Two painted ABS shells, each 3 mm thick, meet edge to edge on the front of a robot's head, on a level seam 845 mm above the floor. They need joining from inside so that the seam stays flush when somebody leans on the upper one with 200 N.

Measured from the robot's centre, front −y: at the seam the inner faces lie at about y = −184 in the middle and −152 at x = ±120. They lean back steeply there, about 0.75 mm for each millimetre of height. Below the seam, a cable hole in the middle reaches up to about z = 825, and screw heads of 7.6 mm sit at x = ±103, z = 820. Above it there are two more at x = ±95, z = 880. A display covers the outside. The upper shell closes over the top of the head: its sides are bonded to the shell around it, and at the back a ledge 0.6 mm under its rim catches it when somebody leans on it. One joint per robot, 200 robots a year, indoors.

A backing strip bonded across the seam does this without any screw. The inner face curves both ways, so a flat strip would touch it only in places. I print the strip in PA12 powder to the shells' own curve, with 0.1 mm left for adhesive.

It runs 120 mm to each side of the middle and stands 20 mm high, 10 on each shell. Its lower edge at z = 835 clears the cable hole and the lower screw heads, and its upper edge at 855 stays well below the upper ones.

If the whole lean of 200 N passed through it, each half of the bond would carry 200 / (240 × 10) = 0.08 MPa, which is little for an acrylic adhesive on ABS. A lean on the crown also tips the upper shell about the seam, with up to 200 N × 184 mm = 37 N m. Its bonded sides and the ledge behind take that, so the shell must not hang on this strip alone.

It is a little under 6 mm thick, about twice the shells, so the strip sets the line of the seam and the two edges can't step past each other.

CAD program (CadQuery, mm):

```python
"""Hood splice. Bonded inside, across the seam of the two shells"""

import math
import cadquery as cq

ROWS = [(80, 279, 279, 279), (150, 278, 278, 278), (215, 274, 276, 274), (330, 255, 273, 258), (420, 236, 270, 244), (500, 228, 267, 238), (600, 230, 262, 238),
        (700, 234, 252, 241), (780, 233, 231, 238), (850, 213, 188, 216), (900, 166, 141, 172), (935, 101, 85, 106), (953, 0, 0, 0)]
WALL = 3
BOND = 0.2
SHIRT_OUT = WALL + BOND  # the two shells' outer faces lie this far inside the body's skin
SHIRT_IN = SHIRT_OUT + WALL
HOOD_Z = 845
RIB_HALF = 120
RIB_HIGH = 20
RIB_IN = 12


def meridians():
    """The side, front and back outlines, on one parameter from below the hem to the crown."""
    run = [0]
    for a, b in zip(ROWS, ROWS[1:]):
        run.append(run[-1] + math.hypot(b[0] - a[0], b[1] - a[1]))
    return [
        cq.Edge.makeSpline(
            [cq.Vector(r[k], r[0], 0) for r in ROWS],
            tangents=[cq.Vector(0, run[-1], 0), cq.Vector(-run[-1] * ROWS[-2][k] / ROWS[-2][1], 0, 0)],
            parameters=[s / run[-1] for s in run],
            scale=False,
        )
        for k in (1, 2, 3)
    ]


MERIDIANS = meridians()


def skin_point(t, turn):
    side, front, back = (m.positionAt(t, mode="parameter") for m in MERIDIANS)
    s = math.sin(turn)
    return cq.Vector(side.x * math.cos(turn), s * (front.x + back.x) / 2 + s * s * (back.x - front.x) / 2, side.y)


def skin_normal(t, turn, e=1e-4):
    return (skin_point(t, turn + e) - skin_point(t, turn - e)).cross(skin_point(t + e, turn) - skin_point(t - e, turn)).normalized()


def skin(inset=0, sections=30, points=24):
    """The whole body as a solid, smaller all round by the inset."""
    wires = []
    for i in range(sections):
        t = 0.988 * i / (sections - 1)
        ring = [skin_point(t, a) - skin_normal(t, a) * inset for a in (k * math.tau / points for k in range(points))]
        if i in (0, sections - 1):
            ring = [cq.Vector(p.x, p.y, ring[0].z) for p in ring]
        edge = cq.Edge.makeSpline(ring, periodic=True, parameters=list(range(points + 1)))
        wires.append(cq.Wire.assembleEdges([edge]))
    return cq.Workplane(obj=cq.Solid.makeLoft(wires))


FAR = 400
side = -1

result = (
    cq.Workplane("XY", origin=(0, side * (100 + FAR) / 2, HOOD_Z))
    .box(2 * RIB_HALF, FAR - 100, RIB_HIGH)
    .cut(skin(RIB_IN))
    .intersect(skin(SHIRT_IN + BOND / 2))
)
```
